A gas valve box stands on four legs of 40 x 40 x 2 mm square tube with 4 mm corner radii. I need the member that ties each front leg to the leg behind it. The facing sides of those legs are 270 mm apart.

Each side of the stand has two of these members. The upper one lies level with the leg tops, 700 mm above the floor, and the flat underside of the box rests on it. The lower one is centred 150 mm above the floor. Corner plates 8 mm thick are welded to the inner face of the upper one, 60 mm along from each leg and level with its top.

Take the whole 100 kg product as standing on the middle of one upper member. The stand is used indoors at 10 to 40 °C. We need 800 a year.

The member has to fill a 270 mm gap between flat tube faces and give the box a flat seat. I use the legs' own section, 40 x 40 x 2 mm square tube in S235, so its faces lie flush with theirs and the corner plates meet a flat side. It is sawn square to 270 mm and welded to the legs all round, then powder-coated. Before coating, the weld beads on top of the upper ones are ground flush, or the box would stand on them.

With 981 N at mid-span the bending moment is 981 x 270 / 4 = 66 N m. The section there, less the vent hole, has a modulus of about 3,240 mm³, so the stress is 20 MPa. Matching the legs sets the wall, not strength.

Welding both ends shuts the tube. A 4 mm hole through one wall at mid-length lets the heated air out, which would otherwise blow through the last of the weld. It faces down, so the seat for the box stays plain. One part serves all four places.

The model, in FreeCAD:

```python
"""Short rail, drawn along z about its middle. In the stand it lies level, with -Y down."""

import FreeCAD as App
import Part
from FreeCAD import Vector

DEEP = 350
LEG = 40
LEG_WALL = 2
LEG_R = 4
SHORT_RAIL = DEEP - 2 * LEG
VENT = 4  # lets the air out of a rail as it is welded


def rounded_bar(side, r, length):
    """A square bar with rounded corners, centred on the origin, along z."""
    bar = Part.makeBox(side, side, length, Vector(-side / 2, -side / 2, -length / 2))
    corners = [e for e in bar.Edges if abs(e.Length - length) < 1e-6]
    return bar.makeFillet(r, corners)


length = SHORT_RAIL
vented = True

tube = rounded_bar(LEG, LEG_R, length).cut(
    rounded_bar(LEG - 2 * LEG_WALL, LEG_R - LEG_WALL, length)
)
if vented:
    tube = tube.cut(Part.makeCylinder(VENT / 2, LEG, Vector(0, 0, 0), Vector(0, -1, 0)))

result = tube
Part.show(result)
```
